Our core drill needs a short shaft between its motor and its core tube. We build one drill a year.

Datum: underside of the lower bearing, z up along the axis. Two bearings, 15 x 32 x 9 mm, lie at z = 0 to 9 and 61 to 70; their inner rings are 20.4 mm across. Their outer rings bear on shoulders at z = 9 and 61 in the carriage, the block that holds them. A lock nut M15 x 1, 9 mm thick, sits on the upper one. Above it a rigid clamp coupling with a 12 mm bore reaches from z = 82.5 to 127.5. The motor's shaft fills it from z = 107 upward.

The core tube, 25 mm outside and 20 mm inside, ends at z = -10. An M6 bolt crosses it 15 mm below its end.

The bit brings up to 22 N m and 500 N upwards, at 120 rpm. The lower end works in dust and damp soil.

The lower end meets wet soil, so I turn the shaft from 304 stainless bar. Both bearing seats and the thread are cut in one chucking, which keeps the two seats in line.

The journal is 15 mm. Below it a 20 mm shoulder bears on the inner ring only and passes the 500 N into the lower bearing. A 30 mm collar, starting 3 mm lower to stay clear of the outer ring, takes the end of the core tube. A spigot 19.8 mm across and 32 mm long centres the tube, and a 6.1 mm cross hole at z = -25 takes the bolt. At 22 N m the bolt carries about 1.1 kN in each shear plane.

The shaft has no shoulder or spacer under the upper inner ring, so the lock nut draws the two inner rings together and its force passes through the balls of both bearings. It is turned only until the play is gone, and locked there; tightened hard, it would ruin them.

Above the M15 x 1 thread, a 12 mm stub runs from z = 82 to 103, 4 mm short of the motor's shaft. It is the thinnest section: 16 x 22,000 / (π x 12³) = 65 MPa in shear.

The part in build123d (millimetres):

```python
"""Spindle. z is 0 on the underside of the lower bearing, which is flush with that of the carriage."""

import math
from build123d import *

EDGE = 0.5  # lead-in on turned edges
PRESS = 0.01  # for a pressed bearing ring: off the bore, or on the journal
CARRIAGE_T = 70
DRILL_BEARING = (15, 32, 9)
MOUNT_H = 70
SPINDLE_COLLAR_D, SPINDLE_DROP, SPINDLE_SPIGOT, JOURNAL_NUT_T, DRIVE_SHAFT = 30, 10, 32, 9, 12
CORE_TUBE_D, CORE_TUBE_WALL, CORE_BOLT_DROP = 25, 2.5, 15
LEFT = Vector(0, 1, 0)
HANGING = (Align.CENTER, Align.CENTER, Align.MAX)


def facing(point, way):
    """A place whose z points that way: the side from which a hole is drilled or a screw goes in."""
    return Location(Plane(Vector(point), z_dir=Vector(way)))


def half_section(corners, edge=EDGE):
    """The section (radius, height) of a turned piece, ready to revolve, with its square outside corners chamfered."""
    points = [Vector(*p) for p in corners]
    sense = math.copysign(1, sum(a.cross(b).Z for a, b in zip(points, points[1:] + points[:1])))
    cut = []
    for before, p, after in zip(points[-1:] + points, points, points[1:] + points[:1]):
        a, b = (before - p).normalized(), (after - p).normalized()
        room = min((before - p).length, (after - p).length) > 2.2 * edge
        cut += [p + a * edge, p + b * edge] if edge and p.X and room and sense * b.cross(a).Z > 0.99 else [p]
    return Plane.XZ * Face(Wire.make_polygon(cut))


def bore(d, depth):
    """A hole down from each of the current locations."""
    Cylinder(d / 2, depth, align=HANGING, mode=Mode.SUBTRACT)


DRIVE_END, JOURNAL_R = MOUNT_H / 2 - 2, (DRILL_BEARING[0] + PRESS) / 2


def drive_end(z):
    """Section above a bearing whose top is at z: M15 x 1 for the lock nut, then the stub for the coupling."""
    crest, stub, thread_top = DRILL_BEARING[0] / 2, DRIVE_SHAFT / 2, z + JOURNAL_NUT_T + 3
    return [(JOURNAL_R, z - 3), (crest, z - 2), (crest - 0.8, z - 2), (crest - 0.8, z), (crest, z + 0.8), (crest, thread_top), (stub, thread_top), (stub, z + DRIVE_END),
            (0, z + DRIVE_END)]


collar, spigot, tip = SPINDLE_COLLAR_D / 2, CORE_TUBE_D / 2 - CORE_TUBE_WALL - 0.1, -SPINDLE_DROP - SPINDLE_SPIGOT
with BuildPart() as part:
    revolve(half_section([(0, tip), (spigot, tip), (spigot, -SPINDLE_DROP), (collar, -SPINDLE_DROP), (collar, -3), (10, -3), (10, 0), (JOURNAL_R, 0), *drive_end(CARRIAGE_T)]), Axis.Z)
    with Locations(facing((0, collar, -SPINDLE_DROP - CORE_BOLT_DROP), LEFT)):
        bore(6.1, 2 * collar)

result = part.part
```
